- Seals a screwed steel panel on the cable box of a foundry cabinet. Two panels a box, 120 gaskets a year.
- Datum: the middle of the flat land that the gasket lies on.
- The land is 352 x 484 mm outside, with an opening of 312 x 444 mm. Steel posts stand along its two long sides.
- The panel is 4 mm steel and seats on those posts, which fixes the gap between land and panel at 8 mm.
- Six screws hold the panel, three along each post, 217 mm apart.
- Must keep out dust and hosed water at up to 40 °C, and survive the panel being taken off for service.

The gap is fixed by metal, so the seal can't be crushed, and its free thickness sets the squeeze. At 12 mm, foam closes to 8 mm and loses a third of its height. That leaves enough spring to follow a panel that bows a little between screws.

I use soft closed-cell EPDM. It takes at most 14 kPa at a quarter's squeeze, so I allow 20 kPa at a third. The ring's 22,500 mm² then pushes with 450 N, or 75 N a screw, which a 4 mm panel takes easily. A harder rubber would bow the panel more between its screws.

The ring is 350 x 482 mm outside, 1 mm clear of the land's edge, and 14 mm wide on a land of 20 mm. It is die cut in one piece from self-adhesive sheet, so there is no joint to leak and it stays on the land when the panel comes off.

CAD program (build123d, mm):

```python
"""Box front gasket."""

from build123d import *

SEAL_T = 12
SEAL_PLAY = 1
GASKET_W = 14
BOX = (410, 340, 492)
BOX_T, BOX_POST, BOX_FRAME_T = 4, 25, 8
CAGE, BOX_POST_L = (BOX[0] - 2 * BOX_T, BOX[1] - 2 * BOX_T), BOX[2] - BOX_FRAME_T
CUT, THROUGH, ORIGIN = Mode.SUBTRACT, 4000, [(0, 0)]


def grown(size, by):
    return (size[0] + 2 * by, size[1] + 2 * by)


def ends(span):
    return span if isinstance(span, tuple) else (-span / 2, span / 2)


def slab(size, span, at=ORIGIN, r=0, plane=Plane.XY, mode=Mode.ADD):
    """Extrudes a rectangle, with corners of radius r, at each spot."""
    low, high = ends(span)
    with BuildSketch(plane.offset(low)) as sketch:
        with Locations(*at):
            RectangleRounded(size[0], size[1], r) if r else Rectangle(size[0], size[1])
    extrude(sketch.sketch, high - low, dir=plane.z_dir, mode=mode)


def cutout(size, at=ORIGIN, r=0, span=THROUGH, plane=Plane.XY):
    slab(size, span, at, r, plane, CUT)


def border(outer, width, span, r=0):
    slab(outer, span, r=r)
    cutout(grown(outer, -width), r=max(r - width, 0))


FRONT_LAND, SIDE_LAND = ((width - 2 * BOX_POST, BOX_POST_L) for width in CAGE)
room = FRONT_LAND
thickness = SEAL_T

with BuildPart() as piece:
    border(grown(room, -SEAL_PLAY), GASKET_W, (0, thickness), 2)

result = piece.part
```
